- First gear on a small 3 V motor in a toy gearbox; it drives a crown gear at 2:1 round a right angle.
- Datum: the motor's front face. The motor's boss ends at 1.2 and its shaft at 4.0.
- Shaft: 2.0 diameter, with eight knurled ridges near its end that measure 2.2 across.
- Crown gear: 18 teeth, module 0.5, 20°. Its axis crosses the motor's at 7.6. Its teeth lie between 2.4 and 3.2, with tips 1.93 and roots 3.08 from the motor's axis. They are cut for a mate with profile shift +0.3 and already include backlash.
- Another gear on the crown's axis comes as near as 4.5.
- Stall torque 2.5 mN·m; 4,300 rpm on 3 V. Greased.
- Needed: 40,000 a year.

A 2:1 ratio to 18 teeth gives nine. At 40,000 a year the pinion is moulded in acetal, which runs quietly against another plastic gear.

The teeth are involutes with a shift of +0.3, which thickens their roots and suits the crown's shape. Their tips reach 2.88 from the axis and clear the crown's roots by 0.2.

The pinion is 2.6 long. Pressed on flush with the shaft's end it runs from 1.4 to 4.0, so it stays 0.2 off the motor's boss and covers the crown's teeth with 0.8 or more to spare at both ends. Small errors in pressing depth then don't matter.

The bore is 1.98, so the shaft fits tightly and the knurl's ridges bite in to carry the torque. The wall under the tooth gaps is about 0.7. A chamfer 0.3 deep at one end starts the bore on the shaft.

CAD program (CadQuery, mm):

```python
"""Motor pinion. z = 0 is its chamfered end, which goes onto the shaft first and stands 1.4 off the motor's front face."""

from math import acos, cos, pi, radians, sin, tan
import cadquery as cq

STAGES = [(9, 18), (10, 20), (8, 24), (8, 32)]
MODULE, PRESSURE_ANGLE, SHIFT, ADDENDUM, DEDENDUM = 0.5, radians(20), 0.3, 0.95, 1.35
BACKLASH, ROOT_ROUND = 0.15, 0.25  # all backlash comes off the wheels; the gaps are round to that height
PINION_L = 2.6
PINION_BORE = 1.98
LEAD_IN = 0.3


def polar(radius, angle):
    return radius * cos(angle), radius * sin(angle)


def turned(corners):
    """A round body about z, from the corners (radius, z) of its section."""
    return cq.Workplane("XZ").polyline(corners).close().revolve(360, (0, 0, 0), (0, 1, 0))


def tooth_half_angle(teeth, shift, radius):
    """Half the angle that an involute tooth fills at that radius; the wheels, whose shift is negative, are thinned."""
    pitch_r = MODULE * teeth / 2
    thickness = MODULE * (pi / 2 + 2 * shift * tan(PRESSURE_ANGLE)) - (BACKLASH if shift < 0 else 0)
    slope = acos(min(pitch_r * cos(PRESSURE_ANGLE) / radius, 1))
    return thickness / (2 * pitch_r) + tan(PRESSURE_ANGLE) - PRESSURE_ANGLE - tan(slope) + slope


def gear_outline(teeth, shift, z):
    """Involute teeth with round roots, the first one on +x."""
    pitch_r = MODULE * teeth / 2
    root, tip = pitch_r - MODULE * (DEDENDUM - shift), pitch_r + MODULE * (ADDENDUM + shift)
    heel = root + ROOT_ROUND
    foot = max(pitch_r * cos(PRESSURE_ANGLE), heel + 0.05)
    radii = (heel, foot, (foot + tip) / 2, tip)
    gear = cq.Workplane("XY", origin=(0, 0, z)).moveTo(*polar(heel, -tooth_half_angle(teeth, shift, heel)))
    for k in range(teeth):
        middle = 2 * pi * k / teeth
        rising, falling, following = (
            [polar(r, angle + way * tooth_half_angle(teeth, shift, r)) for r in radii]
            for angle, way in ((middle, -1), (middle, 1), (middle + 2 * pi / teeth, -1)))
        gear = (
            gear.lineTo(*rising[1])
            .threePointArc(rising[2], rising[3])
            .lineTo(*falling[3])
            .threePointArc(falling[2], falling[1])
            .lineTo(*falling[0])
            .threePointArc(polar(root, middle + pi / teeth), following[0])
        )
    return gear.close()


bore = PINION_BORE / 2
result = gear_outline(STAGES[0][0], SHIFT, 0).extrude(PINION_L).cut(
    turned([(0, 0), (bore + 0.2, 0), (bore, LEAD_IN), (bore, PINION_L), (0, PINION_L)])
)
```
